Coarse grit must not spray from a grinder's rough station onto the fine one beside it, so a partition hangs between them in the splash chamber; 40 machines a year need one each. Seen from the table's axis, with heights from the chucks' faces, the chamber's stainless steel lid lies at 185 mm, its opening for a gate cylinder ends 7 mm in front of the axis, and the mouth of the exhaust begins 353 mm behind it. Chucks with their wafers pass underneath at 0.8 mm, and dressing stones can rise to 7 mm; a blade on the gate, its right face 1.5 mm to the right of the axis, slides up and down beside the partition and, when lowered, has its top at 24 mm. The blade ends 350 mm behind the axis, while the grinding wheels reach back to 369 mm and the chamber's round wall stands at 466 mm.

The partition has to stop spray above the moving table and leave the last gap to the gate's blade. It is a flat plate of stainless steel 304, cut by laser and welded to the lid.

It hangs 175 mm down and ends 10 mm above the chucks' faces, which clears a passing wafer by 9 mm and a raised dressing stone by 3 mm. The lowered blade still overlaps it by 14 mm, so no level path is left between the two.

Its face stands 3.5 mm to the right of the blade, and the plate is 3.04 mm thick. It runs from 5 to 350 mm behind the axis: clear of the gate cylinder's opening in front, and just short of the exhaust's mouth, which can draw mist from both stations.

That leaves 116 mm open between its end and the chamber's wall, and the rough wheel, which reaches 19 mm farther back than the plate, can throw grit straight through onto the fine wheel. So the gate's designer is asked to lengthen the blade to 450 mm behind the axis, and the designer of the chamber's wall to weld on a second 3 mm plate, 3.5 mm to the left of the blade, from 330 mm behind the axis to the wall and from 10 to 150 mm above the chucks' faces. That plate overlaps the partition by 20 mm, and the longer blade ends 81 mm behind the wheels' reach, which leaves no straight path from wheel to wheel while the gate is down. Until both are fitted, the gap stays open to grit. The partition itself can't run on to the wall, because the lid has to slide back 90 mm before it lifts off.

The model, in build123d, has only the partition; the blade and the second plate belong to the gate and the chamber's wall:

```python
"""Hood baffle. Hangs from the lid between the rough and the fine station; the chucks pass under it.

x runs to the right from the plate's left face, 5 mm to the right of the table's axis; y to the rear from that axis;
z up from the floor, with the chucks' faces at 1000.
"""

from math import radians, sin, tan
from build123d import *

CHUCK_TOP = 1000
HOOD_TOP = 1185
PARTITION = 3.04
PARTITION_END = 350
BAFFLE_AT = (5, 5, CHUCK_TOP + 10)
WAYS = {"+X": (1, 0, 0), "-X": (-1, 0, 0), "+Y": (0, 1, 0), "-Y": (0, -1, 0), "+Z": (0, 0, 1), "-Z": (0, 0, -1)}


def across(axis, at):
    return {"X": Plane.YZ.offset(at), "Y": Plane.XZ.offset(-at), "Z": Plane.XY.offset(at)}[axis]


def outline(axis, at, points):
    corners = []
    for before, here, after in zip(points[-1:] + points[:-1], points, points[1:] + points[:1]):
        p, r = Vector(here[:2]), here[2] if len(here) > 2 else 0
        a, b = (Vector(before[:2]) - p).normalized(), (Vector(after[:2]) - p).normalized()
        half = radians(a.get_angle(b)) / 2
        if r > 0:
            corners.append([p + a * r / tan(half), p + (a + b).normalized() * (r / sin(half) - r), p + b * r / tan(half)])
        else:
            corners.append([p - a * r, p - b * r] if r else [p])
    with BuildSketch(across(axis, at)) as sketch:
        with BuildLine():
            for corner, following in zip(corners, corners[1:] + corners[:1]):
                if len(corner) == 3:
                    ThreePointArc(*corner)
                elif len(corner) == 2:
                    Line(*corner)
                if (following[0] - corner[-1]).length > 1e-6:
                    Line(corner[-1], following[0])
        make_face()
    return sketch.sketch


def prism(axis, start, end, points, mode=Mode.ADD):
    extrude(outline(axis, start, points), amount=end - start, dir=WAYS["+" + axis], mode=mode)


_, y, z = BAFFLE_AT
with BuildPart() as part:
    prism("X", 0, PARTITION, [(y, HOOD_TOP), (y, z, 5), (PARTITION_END, z, 5), (PARTITION_END, HOOD_TOP)])

result = part.part
```
